- One of two folding blades of a drone propeller that turns anticlockwise seen from above.
- Propeller: 533 mm across, 178 mm (7 inch) pitch. It lifts 23 N at 3,600 rpm and runs up to 5,500.
- Datum: the blade's pivot, 23 mm from the rotor's axis and parallel to it.
- Pivot: steel bush 8 mm across, in an 8 mm gap between two plates.
- The gap also holds a 1.4 mm nylon ring below the blade and a 0.5 mm nylon washer above, both 17 mm across.
- The nylon ring below (the stop ring) is bored 13 mm. Inside it, round the bush, lies an O-ring of 8 mm bore and 2 mm cord, which presses on the blade's eye and gives the fold its friction.
- The blade folds by hand and swings straight when the rotor turns. It mustn't bind when damp.
- Rain, grit, and knocks in transport.
- Needed: 1,800 a year, all alike to keep the rotors balanced.

Pull, not lift, sizes the root. A blade of about 25 g with its centre 107 mm from the rotor's axis pulls 890 N at 5,500 rpm. The 18 mm eye has (18 - 8.3) × 5.8 = 56 mm² beside its hole, so it sees 16 MPa, which glass-filled nylon bears. Injection moulding gives 1,800 equal blades a year with their twist in the tool.

Nylon swells in the wet, so the eye is 5.8 mm thick and bored 8.3 mm: 0.3 mm of play between its faces and on the bush.

From the pivot the blade runs 243.5 mm to the tip. It is widest, 49 mm, at 41 mm out, and narrows to 14.5 mm. The angle falls from 21° there to 6° at the tip, which suits the 178 mm pitch at that radius. Thickness falls from 4.4 to 1.5 mm, which keeps mass away from the tip. The trailing edge is kept about 0.9 mm thick, so that it fills and survives handling.

CAD program (build123d, mm):

```python
"""Blade CCW."""

import functools
import math
from build123d import *

CUT = Mode.SUBTRACT
PROPELLER_D = 533
PIVOT_R = 23
CLAMP_GAP = 8
BUSH_D = 8
WASHER_T = 0.5
STOP_T = 1.4
EYE_D = 18
EYE_PLAY = 0.3
EYE_T, EYE_BORE = CLAMP_GAP - WASHER_T - STOP_T - EYE_PLAY, BUSH_D + EYE_PLAY
BLADE_L, BLADE_EDGE, BLADE_CAMBER, BLADE_STATIONS = PROPELLER_D / 2 - PIVOT_R, 0.9, 0.04, 31
BLADE_ROWS = [(0, 7.8, 7.8, 0, 4.4, 0, 0), (9, 8, 8.5, 1, 4.4, 0, 0), (20, 12.5, 19, 13, 4.4, 0, 0.6), (32, 13, 33, 20, 4.3, 0, 1), (41, 13, 36, 21, 4.2, 0, 1),
              (56, 12, 32, 19, 4, 0.2, 1), (77, 11, 27, 16, 3.6, 0.6, 1), (122, 9.5, 21, 11.5, 3, 1.4, 1), (190, 7.5, 14, 8, 2.2, 2.8, 1), (BLADE_L, 6, 8.5, 6, 1.5, 4, 1)]


def polar(r, angle):
    return (r * math.cos(math.radians(angle)), r * math.sin(math.radians(angle)))


def blade_row(x):
    """The blade's sizes at x, on curves through its rows that never overshoot them."""
    rates = [[(v - u) / (b[0] - a[0]) for u, v in zip(a, b)] for a, b in zip(BLADE_ROWS, BLADE_ROWS[1:])]
    slopes = [rates[0], *([2 * p * q / (p + q) if p * q > 0 else 0 for p, q in zip(a, b)] for a, b in zip(rates, rates[1:])), rates[-1]]
    k = max(i for i, row in enumerate(BLADE_ROWS[:-1]) if row[0] <= x)
    step = BLADE_ROWS[k + 1][0] - BLADE_ROWS[k][0]
    t = (x - BLADE_ROWS[k][0]) / step
    return [(1 + 2 * t) * (1 - t) ** 2 * a + t * (1 - t) ** 2 * step * p + t * t * (3 - 2 * t) * b + t * t * (t - 1) * step * q
            for a, b, p, q in zip(BLADE_ROWS[k], BLADE_ROWS[k + 1], slopes[k], slopes[k + 1])]


def aerofoil(x, side):
    """Points from nose to tail at x: on the back (side 1), the face (-1) or the camber line (0)."""
    _, nose, tail, pitch, thick, lift, foil = blade_row(x)
    points = []
    for k in range(11):
        u = (1 - math.cos(math.pi * k / 10)) / 2
        flat = math.sqrt(1 - (2 * u - 1) ** 4)
        depth = (1 - foil) * thick * flat + foil * (2.6 * math.sqrt(u) * (1 - u) * (thick - BLADE_EDGE) + BLADE_EDGE * math.sqrt(flat))
        y, z = polar(nose - u * (nose + tail), pitch)
        points.append((x, y, z + lift + foil * BLADE_CAMBER * (nose + tail) * 4 * u * (1 - u) + side * depth / 2))
    return points


def blade_stations():
    return [BLADE_L * k / (BLADE_STATIONS - 1) for k in range(BLADE_STATIONS)]


@functools.cache
def make_blade_ccw():
    # The eye has 0.3 of play on its bush and between its hard faces, more than the moulding and the washers scatter and swell
    # An O-ring inside the stop ring, squeezed by 15%, gives the friction, and bears no flight load
    sections = [Wire([Edge.make_spline(aerofoil(x, side)[::side], parameters=list(range(11))) for side in (1, -1)]) for x in blade_stations()]
    with BuildPart() as blade:
        add(Solid.make_loft(sections))
        Cylinder(EYE_D / 2, EYE_T)
        Cylinder(EYE_BORE / 2, EYE_T, mode=CUT)
    return blade.part


result = make_blade_ccw()
```
